Each arm of a drone ends in a housing that carries a motor below and its driver board inside. Datum: where the arm's axis (x, outward) meets the motor's shaft (z, up).

- Arm tube: 20 mm bore, ends at x −36; screw hole on top at x −48. Leads arrive through it in a 12 mm sleeve.
- Motor: seats at z −14 with a 19.95 mm spigot 2 mm high; four M3 threads on a 30 mm circle, at 45 degrees; three 3.9 mm insulated pins at radius 21, at 0 and ±30 degrees. The shaft's end, 8.8 mm across, turns inside the spigot and reaches up to z −9.35.
- Board: 48 mm round, underside at z −5.5, parts below it; M2.5 screws at y ±20.5 come down through lid and board.
- Lid: 49.6 mm lip, seal at z 14.
- Guard: M3 screws from both sides at x −32, z 9.
- Lamp: 5 mm, facing outward at z 8.
- 45 N thrust, 1.4 N m torque; IP55.
- 240 a year.

Thrust bends the neck with only 45 N × 36 mm = 1.6 N m, and the motor's torque bends it sideways with 1.4 N m. Together that is √(1.6² + 1.4²) = 2.1 N m, about 3.2 MPa in the spigot, so strength doesn't choose the material. Stiffness and threads do. The motor must stay upright, and nylon would creep under its screws. I mill the pod in one piece from 6061.

A 54 mm cup with 2 mm walls takes board and lid. The cut below the board leaves a ledge at each side, which supports it and holds the M2.5 threads; between them are 6 mm for parts and motor screw heads, but only 3.85 mm above the turning end of the shaft. The floor is 2.5 mm thick, with a 20 mm pilot hole that centres the motor. Left bare, the joint between floor and motor would let water creep between the two faces and through the holes to the board, which misses IP55. So before the motor is screwed on, its face gets an unbroken 1 mm bead of silicone sealant at radius 25, outside all the holes: those for the pins reach out to 23.25 mm, and the pod's edge lies at 27 mm. The silicone is a neutral-curing one, as the acid kind attacks copper. The screws squeeze the bead to a thin film, so the motor stays upright; what comes out at the edge is wiped off, and a motor that has been taken off gets a fresh bead.

Toward the arm, a 24 mm neck gives the guard's M3 threads 8 mm of depth. It ends in a 19.9 mm spigot, 30 mm long, bonded inside the tube, with a 12 mm bore for the leads. The screw on top sets the pod upright while the glue cures.

The model, in CadQuery:

```python
"""Pod."""

import math
import cadquery as cq

PITCH = {2: 0.4, 2.5: 0.45, 3: 0.5, 4: 0.7, 5: 0.8, 6: 1}
CLEAR = {2: 2.4, 2.5: 2.9, 3: 3.4, 4: 4.5, 5: 5.5, 6: 6.6}
GLUE = 0.1  # on the diameter, metal in metal
WALL = 2
TUBE_D, TUBE_WALL = 22, 1
DRIVER_Z = -5.5
PHASE_SPREAD = 30
DRIVER_PLUGS = {"supply": (-19.5, 0), "phases": (21, 0), "lamp": (-8, 16.5), "control": (-8, -16.5)}
WAY_D = 12
POD_D, POD_H, POD_FLOOR, NECK_X, NECK_W, POD_SPIGOT_L = 54, 28, 2.5, -36, 24, 30
POD_TOP, POD_FLOOR_Z = POD_H / 2, POD_FLOOR - POD_H / 2
POD_SCREWS = [(0, 20.5), (0, -20.5)]
POD_BOSS_D = 7
TUBE_SCREW_X = NECK_X - 12
GUARD_SCREW_X = -32
GUARD_SCREW_Z = 9
GUARD_TAP = 8
LAMP_Z = 8
LAMP_D = 5
PHASE_HOLE = 4.5
MOTOR_CIRCLE = 30
MOTOR_PILOT = 20
SIDES = (1, -1)


def polar(radius, angle):
    return radius * math.cos(math.radians(angle)), radius * math.sin(math.radians(angle))


def rod(d, at, length, plane="YZ"):
    return cq.Workplane(plane, origin=at).circle(d / 2).extrude(length)


def bosses(d, points, z0, z1):
    return cq.Workplane("XY", origin=(0, 0, z0)).pushPoints(points).circle(d / 2).extrude(z1 - z0)


def tapped(d, at, side, depth):
    """A blind thread, drilled three pitches deeper."""
    thread = rod(d, at, side * depth, "XZ")
    return thread.union(rod(d - PITCH[d], at, side * (depth + 3 * PITCH[d]), "XZ"))


PHASE_PINS = [polar(DRIVER_PLUGS["phases"][0], k * PHASE_SPREAD) for k in (1, 0, -1)]
MOTOR_SCREWS = [polar(MOTOR_CIRCLE / 2, 45 + 90 * k) for k in range(4)]

# where the neck meets the round body
JOINT_X = -math.sqrt((POD_D / 2) ** 2 - (NECK_W / 2) ** 2)

pod = (
    cq.Workplane("XY")
    .circle(POD_D / 2)
    .extrude(POD_TOP, both=True)
    .union(cq.Workplane("XY").box(-NECK_X, NECK_W, POD_H).translate((NECK_X / 2, 0, 0)))
    .edges(cq.selectors.BoxSelector((JOINT_X - 0.5, -NECK_W, -1), (JOINT_X + 0.5, NECK_W, 1)))
    .fillet(5.5)
    .union(
        rod(TUBE_D - 2 * TUBE_WALL - GLUE, (NECK_X, 0, 0), -POD_SPIGOT_L)
        .faces("<X")
        .edges()
        .chamfer(0.4)
    )
    .cut(bosses(POD_D - 2 * WALL, [(0, 0)], DRIVER_Z, POD_TOP))
)

# leaves two ledges for the driver board
well = (
    cq.Workplane("XY", origin=(0, 0, POD_FLOOR_Z))
    .circle(POD_D / 2 - WALL - 0.5)
    .extrude(DRIVER_Z - POD_FLOOR_Z)
    .intersect(cq.Workplane("XY").box(POD_D, 2 * POD_SCREWS[0][1] - POD_BOSS_D, POD_H))
    .edges("|Z and (>Y or <Y)")
    .fillet(5.5)
)

pod = (
    pod.cut(well)
    .cut(rod(WAY_D, (0, 0, 0), NECK_X - POD_SPIGOT_L))
    .cut(bosses(MOTOR_PILOT, [(0, 0)], -POD_TOP, POD_FLOOR_Z))  # a ring of silicone at radius 25 seals the floor to the motor, outside all holes
    .cut(bosses(CLEAR[3], MOTOR_SCREWS, -POD_TOP, POD_FLOOR_Z))
    .cut(bosses(PHASE_HOLE, PHASE_PINS, -POD_TOP, POD_FLOOR_Z))
    .cut(bosses(2.5, POD_SCREWS, -POD_TOP, DRIVER_Z))
    .cut(bosses(2.5, [(TUBE_SCREW_X, 0)], 0, POD_TOP))
)
for side in SIDES:
    pod = pod.cut(tapped(3, (GUARD_SCREW_X, side * NECK_W / 2, GUARD_SCREW_Z), side, GUARD_TAP))
pod = pod.cut(rod(LAMP_D + GLUE, (0, 0, LAMP_Z), POD_D))

result = pod
```
